Rear wall of an extracted gas bay. Places are (right, up) from the opening's centre, seen from behind, in mm.

- Opening 630 x 690. Welded 30 mm corner tabs, 1.5 behind flush, have M4 threads 15 from both edges.
- Vacuum line with a 40 mm flange at (0, −4); the panel goes on over it.
- Extraction duct, bore 98.6, at (−185, 225). Fingers must stay out.
- Pressure switch inside: 5 mm nipple at (−185, 181), reaching into the duct; M4 screws 18 to each side and 40 lower.
- A trap at (0, 154 to 284) is emptied twice a year with the line in place. Its hatch, 410 x 290, is centred at (80, 180), with M4 screws at 390 x 270.
- M20 gland of the pump's 220 V cable at (−200, −5); M6 stud of a light pipe's clip at (225, −35).
- Earth strap from the frame, on an M5 weld stud inside at (−275, 105).
- 30 a year.

The vacuum line runs through this wall, so the panel can't come off while the pump is connected. The trap therefore gets its own window of 370 x 250 mm, which the hatch overlaps by 20 mm all round.

The line's hole is 60 mm, so the 40 mm flange passes with 10 mm to spare. The duct has nine slots, 5 mm wide, within a 94 mm circle: air passes, fingers don't. Below them a 5.5 mm hole lets the switch's nipple feel the suction inside the duct.

A thread in 1.5 mm sheet would have only two turns of M4. The hatch's holes are 5.4 mm and the pipe clip's is 8.7 mm, for pressed-in nuts.

DC01 sheet is laser-cut with all these openings at once, then folded back by 14 mm at the edges to stiffen what the window weakens. Flat corners lie on the tabs, and their 5.5 mm holes allow for the tabs' scatter. The earth strap's M5 stud is welded on inside, because a damaged pump cable could make the wall live. Powder coating follows, with the stud and its flange masked so that the strap touches bare metal.

CAD program (build123d, mm):

```python
"""Bay rear panel."""

import math
from build123d import *

RIGHT = (1, 0, 0)
LEFT = (-1, 0, 0)
REAR = (0, 1, 0)
UP = (0, 0, 1)
SIDES = (-1, 1)
CLEAR = {3: 3.4, 4: 4.5, 5: 5.5, 6: 6.6, 8: 9, 12: 12.5}
CLINCH = {4: (5.4, 7.9, 2), 6: (8.7, 11, 4)}  # self-clinching nuts: hole, diameter, height
DEPTH = 680
TUBE = 40
SHEET = 1.5
BASE_Z = 90
TOWER_X = 670
DECK_Z = 875
DECK_T = 15
SILL_Z, BAY_Z = BASE_Z + TUBE, DECK_Z - DECK_T
BAY_W, BAY_H = TOWER_X - TUBE, BAY_Z - TUBE - SILL_Z
BAY_MID = TUBE + BAY_W / 2
BAY_MID_Z = SILL_Z + BAY_H / 2
TAB_HOLE = 15
SEAM, PANEL_LIP, PANEL_EAR = 1, 14, 34
PANEL_HOLE = 5.5  # takes up the scatter of the welded tabs
FAN_SLOT = 5
FAN_SLOT_PITCH = 9
GLAND_HOLE = 20.5
DUCT_X = 540
DUCT_Z = 700
DUCT_GRILLE = 92
DUCT_TAP_Z = DUCT_Z - 44
DUCT_TAP_D = 5
DUCT_SWITCH_SCREWS = [(-18, -40), (18, -40)]
HATCH_X, HATCH_Z, HATCH_W, HATCH_H, HATCH_R, HATCH_LAP = 275, 655, 370, 250, 10, 20  # the window behind the vacuum line
FORELINE_HOLE = 60
PUMP_GLAND_X = 555
PUMP_GLAND_Z = 470
KF_GAP = 3.9
ANGLE_L = 50
PUMP_H = 272
MOUNT_H = 15
EXHAUST_LEG_X = 130
PIPE_CLIP_Z = 440
PUMP_TOP = SILL_Z + MOUNT_H + PUMP_H
STOP_Z = PUMP_TOP + KF_GAP + ANGLE_L


def at(point, z=UP, x=None):
    """The place whose own z and x point these ways."""
    return Location(Plane(origin=point, z_dir=z, x_dir=x or (REAR if abs(tuple(z)[0]) > 0.5 else RIGHT)))


def corners(across, along):
    return [(i * across / 2, j * along / 2) for i in SIDES for j in SIDES]


def pierce(d, places, reach=100):
    """Holes right through, along z."""
    with Locations(*places):
        Cylinder(d / 2, 2 * reach, mode=Mode.SUBTRACT)


def slab(w, h, r, zs, centre=(0, 0), mode=Mode.ADD):
    with BuildSketch(Plane.XY.offset(zs[0])) as outline:
        with Locations(centre):
            RectangleRounded(w, h, r)
    extrude(outline.sketch, zs[1] - zs[0], mode=mode)


def flange(edge, out, length, lip, t):
    """A lip folded toward -z, inner radius t, on a sheet that lies under z = 0; edge is the middle of its outer corner."""
    with BuildSketch(Plane(origin=edge, x_dir=out, z_dir=Vector(out).cross(Vector(UP)))) as section:
        Polygon((-2.5 * t, 0), (-2.5 * t, -t), (-t, -t), (-t, -lip), (0, -lip), (0, 0), align=None)
        fillet(section.vertices().sort_by_distance((0, 0, 0))[0], 2 * t)
        fillet(section.vertices().sort_by_distance((-t, -t, 0))[0], t)
    extrude(section.sketch, length / 2, both=True)


def tray(w, h, t, lip, ear=0, side_lips=True):
    """A sheet with its face on z = 0 and its edges folded back; flat ears stay at the corners for screws."""
    relief = 2.5 * t
    with BuildSketch() as face:
        Rectangle(w - 2 * relief * side_lips, h - 2 * relief)
        if ear:
            with Locations(*corners(w - ear + t, h - ear + t)):
                Rectangle(ear - t, ear - t)
    extrude(face.sketch, -t)
    for side in SIDES:
        flange((0, side * h / 2, 0), (0, side, 0), w - 2 * (ear or relief), lip, t)
        if side_lips:
            flange((side * w / 2, 0, 0), (side, 0, 0), h - 2 * (ear or relief), lip, t)


def panel_holes(opening):
    _, w, h, _ = opening
    return corners(w - 2 * TAB_HOLE, h - 2 * TAB_HOLE)


def panel(opening):
    _, w, h, t = opening
    tray(w - 2 * SEAM, h - 2 * SEAM, t, PANEL_LIP, PANEL_EAR)
    pierce(PANEL_HOLE, panel_holes(opening))


def grille(d, x, y):
    """Slots that fill a circle and keep fingers out."""
    rows = int((d / 2 - FAN_SLOT_PITCH) // FAN_SLOT_PITCH)
    with BuildSketch() as slots:
        for row in range(-rows, rows + 1):
            with Locations((x, y + row * FAN_SLOT_PITCH)):
                SlotOverall(round(math.sqrt(d ** 2 - (2 * row * FAN_SLOT_PITCH) ** 2)), FAN_SLOT)
    extrude(slots.sketch, -SHEET, mode=Mode.SUBTRACT)


BAY_REAR = (at((BAY_MID, DEPTH, BAY_MID_Z), REAR, LEFT), BAY_W, BAY_H, SHEET)
HATCH_SCREWS = corners(HATCH_W + HATCH_LAP, HATCH_H + HATCH_LAP)

with BuildPart() as part:
    panel(BAY_REAR)
    pierce(FORELINE_HOLE, [(0, STOP_Z - BAY_MID_Z)])
    grille(DUCT_GRILLE, BAY_MID - DUCT_X, DUCT_Z - BAY_MID_Z)
    pierce(CLEAR[DUCT_TAP_D], [(BAY_MID - DUCT_X, DUCT_TAP_Z - BAY_MID_Z)])
    pierce(CLEAR[4], [(BAY_MID - DUCT_X + x, DUCT_TAP_Z - BAY_MID_Z + y) for x, y in DUCT_SWITCH_SCREWS])
    slab(HATCH_W, HATCH_H, HATCH_R, (-SHEET, 0), (BAY_MID - HATCH_X, HATCH_Z - BAY_MID_Z), Mode.SUBTRACT)
    pierce(CLINCH[4][0], [(BAY_MID - HATCH_X + x, HATCH_Z - BAY_MID_Z + y) for x, y in HATCH_SCREWS])
    pierce(CLINCH[6][0], [(BAY_MID - EXHAUST_LEG_X, PIPE_CLIP_Z - BAY_MID_Z)])
    pierce(GLAND_HOLE, [(BAY_MID - PUMP_GLAND_X, PUMP_GLAND_Z - BAY_MID_Z)])

result = part.part
```
